Two small winches a year hold back a satellite's solar wings while springs open them. The drum pays out 5.8 m of 2 mm steel lanyard, whose innermost layer must run at a radius of 21 mm. It turns in two dry-lined bushes, 16 mm in bore and 5 mm long, set in two plates whose inner faces are 40 mm apart. Pillars leave a free radius of 34 mm. A 10 mm motor shaft comes through the first plate, and its 4 mm cross-pin hole lies 18 mm from that plate's inner face. The shaft must carry torque only. At the motor's stall of 30 N m, the lanyard pulls with 1.4 kN. It works in vacuum.

The lanyard's radius fixes the core at 40 mm. Between the plates I fit a drum 38 mm long, with 1 mm free at each end and flanges 2 mm thick. That leaves 34 mm, or 17 turns a layer. Three layers hold 17π × (42 + 46 + 50) = 7.4 m, more than the 5.8 needed. They reach 52 mm across, and the 56 mm flanges keep them in.

Journals of 15.97 mm stand out 5.5 mm at both ends and run in the bushes. So the side pull goes into the plates and not into the motor. Even with all 1.4 kN on one bush, the pressure is about 20 MPa.

The drum is turned from 6061-T6 with a 10 mm bore through it, and a 4 mm cross hole takes the pin. The lanyard's end has a swaged stop 8 mm long. Outside the far flange, with the second plate only 1 mm away, that would jam the drum within a turn. So the lanyard passes through a 2.5 mm hole straight across the core, centred 5 mm from the far flange's inner face, where the bore is empty because the shaft ends 25 mm past the first plate's inner face. One end of that hole is sunk 8.5 mm across and 9 mm deep, so that the stop lies below the turns. This costs at most three turns, or 0.4 m of the 1.6 m to spare.

The model, in build123d:

```python
"""Winch drum. Z = 0 is the outer face of its first flange, 1 mm from the first plate's inner face, and Z runs toward the second plate."""

from build123d import *

X, Y, Z = Vector(1, 0, 0), Vector(0, 1, 0), Vector(0, 0, 1)
RUN = 0.03  # play of a journal in its bush
LEAF_T = 15
LEAF_GAP = 0.5
PIN_D = 10
CROSS_PIN_D, CROSS_PIN_Z = 4, 1.5 * LEAF_T + LEAF_GAP  # ISO 8752; it shears at 56 N m, the motor stalls at 30
BOX_T = 5
DRUM_D = 40
DRUM_FLANGE_D = 56
DRUM_L = 38
LANYARD_D = 2
STOP_SEAT, LANYARD_HOLE_Z = (8.5, 9), DRUM_L - 7  # diameter and depth of the sunk end for the lanyard's stop; the hole is 5 mm from the far flange
WINCH_BUSH = (16, 18)


def frame(origin, x=X, z=Z):
    return Plane(origin, x, z).location


FROM_TOP = (Align.CENTER, Align.CENTER, Align.MAX)


def bore(place, d, depth):
    """A hole that goes down from the place's XY plane."""
    with Locations(place):
        Cylinder(d / 2, depth, align=FROM_TOP, mode=Mode.SUBTRACT)


def turned(*profile):
    """Revolves a half section of (radius, height) corners about Z."""
    with BuildSketch(Plane.XZ) as section:
        Polygon(*profile, align=None)
    revolve(section.sketch, Axis.Z)


def cross_pin_hole(z, reach):
    bore(frame((0, reach, z), X, Y), CROSS_PIN_D, 2 * reach)


r, rim, journal, reach = DRUM_D / 2, DRUM_FLANGE_D / 2, (WINCH_BUSH[0] - RUN) / 2, BOX_T + 0.5
end = [(PIN_D / 2, -reach), (journal - 0.5, -reach), (journal, 0.5 - reach), (journal, 0), (rim, 0), (rim, 2), (r, 2)]
with BuildPart() as part:
    turned(*end, *((x, DRUM_L - z) for x, z in end[::-1]))
    cross_pin_hole(CROSS_PIN_Z - BOX_T - 1, r)
    across = frame((rim, 0, LANYARD_HOLE_Z), Y, X)
    bore(across, LANYARD_D + 0.5, 2 * rim)  # the lanyard's end goes through here, to a swaged stop
    bore(across, STOP_SEAT[0], rim - r + STOP_SEAT[1])  # the stop lies in here, below the turns

result = part.part
```
